- Job: hold the gland where a robot's cable hose leaves its cast turret, and close the opening round it.
- Datum: centre of the opening, on a flat machined seat 80 mm wide.
- The opening is 46 mm across. Four M4 threads lie 32 mm to each side of the centre and 20 mm above and below it.
- The gland has an M32x1.5 thread, 12 mm long, and a 46 mm hexagon outside. Its lock nut is 38 mm across flats and 6 mm thick.
- No spanner reaches the lock nut from inside the turret.
- The hose tugs lightly as the arm swings. Spatter and dust outside.
- Needed: 400 a year.

Since the lock nut can't be reached from inside, the gland has to be tightened on a loose piece that is then screwed on. A flat plate does that.

It is laser-cut from 3 mm S235, tumbled to take off the sharp edges, and powder coated. With the 6 mm nut, 3 mm uses 9 of the gland's 12 mm of thread.

The plate is 78 × 54 mm. Its height leaves a 4 mm land above and below the 46 mm opening, and its width puts 7 mm of steel outside the screw centres. The middle hole is 32.5 mm, an easy fit on the thread. The nut measures 44 mm over its corners and so enters the opening. The four 4.5 mm holes lie 37.7 mm from the centre, where the screw heads clear the gland's hexagon, 53 mm over its corners.

The part in FreeCAD (millimetres):

```python
"""Gland plate."""

import FreeCAD as App
import Part
from FreeCAD import Vector

CLEAR = {3: 3.4, 4: 4.5, 5: 5.5, 6: 6.6, 8: 9, 10: 11, 12: 13.5, 14: 15.5}
SHEET_T = 3
GLAND_PLATE_W = 78
GLAND_PLATE_H = 54
GLAND_THREAD = 32
GLAND_HOLES = [(u, v) for u in (-32, 32) for v in (-20, 20)]

plate = Part.makeBox(GLAND_PLATE_W, GLAND_PLATE_H, SHEET_T, Vector(-GLAND_PLATE_W / 2, -GLAND_PLATE_H / 2, 0))
plate = plate.makeFillet(4, [e for e in plate.Edges if abs(e.CenterOfMass.z - SHEET_T / 2) < 0.01])

windows = [Part.makeCylinder(CLEAR[4] / 2, SHEET_T + 2, Vector(u, v, -1)) for u, v in GLAND_HOLES]
windows.append(Part.makeCylinder(GLAND_THREAD / 2 + 0.25, SHEET_T + 2, Vector(0, 0, -1)))

result = plate.cut(windows)
Part.show(result)
```
